This part carries one drive wheel of a 12 kg robotic mower and turns it. Positions are millimetres along the axle from the mower's middle.
- Two 6001 bearings (12 × 28 × 8, inner ring 17.1 across) at 149–157 and 167–175. Their outer rings are held in the housing.
- A 12 mm lip seal at 177–184.
- The wheel's hub at 187–205: bore 12.1 with two flats 9.1 apart, then a 1.6 mm washer and an M8 lock nut 9.2 high. The wheel's cap closes the space at 221.
- The gear motor's 8 mm shaft ends at 157, with a 3 mm cross pin, 13 long, at 143.5. It is pushed in from the inboard side, last. Nothing may reach inboard of 138.
- Torque 3 N m, peak 6. Radial shock 350 N at 200.5.
- Wet grass and hose water outside the seal.

Wet grass calls for stainless steel, and 303 cuts freely. Turning both bearing seats in one chucking keeps them in line.

A 15 mm collar between the bearings spaces them and stays below their 17.1 mm inner rings. Each bearing is pressed on from its own end, onto 12.01 mm. Outboard the axle drops to 11.96 mm, so the second bearing slides freely to its seat.

The shock bends the axle most at the outer bearing: 350 × 29.5 = 10.3 N m, or 61 MPa in solid 12 mm. The 8.1 mm bore for the motor's shaft ends well inboard of that place.

A 3.1 mm slot, open at the inboard end, takes the cross pin as the motor is pushed in. A slot that just fits round the pin would end only 0.05 mm beyond it, which is too little: the circlip that holds the bearings in the housing leaves them 0.1 mm of play, and each bearing may be 0.12 mm narrower than 8 mm, so the axle can come inboard by 0.22 mm or more. The pin would then take the wheel's thrust into the gear motor. The slot is therefore 1 mm deeper, and ends at 146.05. That leaves 1.05 mm beyond the pin and 2.95 mm to the bearing, and needs no close tolerance.

Two milled flats 9 mm apart turn the wheel, and the step at 187 stops its hub. The shoulder at the thread lies 0.1 mm inside the hub's face, so the nut clamps the wheel and not the axle. The axle goes in through the seal from the inboard side, and the square step at 187 would cut the seal's lip. So it is fitted with a thin, greased sleeve over thread, flats and step, which is drawn off over the thread once the lip has passed them.

The model, in CadQuery:

```python
"""Wheel axle. z runs out along the axle, from the middle of the mower."""

import cadquery as cq

SIDES = (1, -1)
HUB_X = 187
HUB_L = 18
GEARMOTOR_SHAFT = (8, 22)
GEARMOTOR_X = 135
AXLE_D, AXLE_START, AXLE_END, AXLE_FLATS, AXLE_COLLAR, CROSS_PIN_X = 12, 140, 218, 9, 15, 143.5
WHEEL_BEARING, BEARING_XS = (12, 28, 8, 17.1), (149, 167)  # 6001: bore, outside, width, inner ring

SHOULDER_X = BEARING_XS[1] + WHEEL_BEARING[2]
AXLE_SEAT, AXLE_SHOULDER, AXLE_THREAD, AXLE_RELIEF = AXLE_D + 0.01, HUB_X + HUB_L - 0.1, 8, (6.2, 2.5)  # m5 under the bearings; M8 with its relief
COLLAR_XS, AXLE_BORE = (BEARING_XS[0] + WHEEL_BEARING[2], BEARING_XS[1]), (GEARMOTOR_SHAFT[0] + 0.1, GEARMOTOR_X + GEARMOTOR_SHAFT[1] + 1.5)
r, (relief, width) = AXLE_SEAT / 2, AXLE_RELIEF
AXLE_OUTER = (
    (AXLE_THREAD / 2 - 0.8, AXLE_END),
    (AXLE_THREAD / 2, AXLE_END - 0.8),
    (AXLE_THREAD / 2, AXLE_SHOULDER + width),
    (relief / 2, AXLE_SHOULDER + width),
    (relief / 2, AXLE_SHOULDER),
    (AXLE_D / 2 - 0.5, AXLE_SHOULDER),
    (AXLE_D / 2 - 0.02, AXLE_SHOULDER - 1),
    (AXLE_D / 2 - 0.02, SHOULDER_X + 1),
    (r, SHOULDER_X),
    (r, COLLAR_XS[1]),
    (AXLE_COLLAR / 2, COLLAR_XS[1]),
    (AXLE_COLLAR / 2, COLLAR_XS[0]),
)  # (radius, z) from the thread to the collar
PIN_SLOT, PIN_ROOM = 3.1, 1  # width, and the extra depth that keeps the wheel's thrust off the cross pin

axle = (
    cq.Workplane("XZ")
    .polyline([(0, AXLE_START), (r - 0.5, AXLE_START), (r, AXLE_START + 0.5), (r, COLLAR_XS[0]), *AXLE_OUTER[::-1], (0, AXLE_END)])
    .close()
    .revolve(360, (0, 0, 0), (0, 1, 0))
)

# drilled and reamed
for deeper, under in ((0, 0), (0.5, 0.2)):
    bore = (
        cq.Workplane("XY", origin=(0, 0, AXLE_START))
        .circle((AXLE_BORE[0] - under) / 2)
        .extrude(AXLE_BORE[1] + deeper - AXLE_START)
    )
    axle = axle.cut(bore)

# for the gear motor's cross pin
pin_slot = (
    cq.Workplane("YZ", origin=(0, 0, AXLE_START))
    .slot2D(2 * (CROSS_PIN_X + PIN_ROOM - AXLE_START) + PIN_SLOT, PIN_SLOT, 90)
    .extrude(AXLE_D, both=True)
)
axle = axle.cut(pin_slot)

# flats for the wheel; a sleeve covers them and their step while the seal's lip passes
flats = (
    cq.Workplane("XY", origin=(0, 0, HUB_X))
    .pushPoints([(side * (AXLE_FLATS / 2 + 5), 0) for side in SIDES])
    .box(10, 20, HUB_L + 1, centered=(True, True, False))
)
axle = axle.cut(flats)

result = axle
```
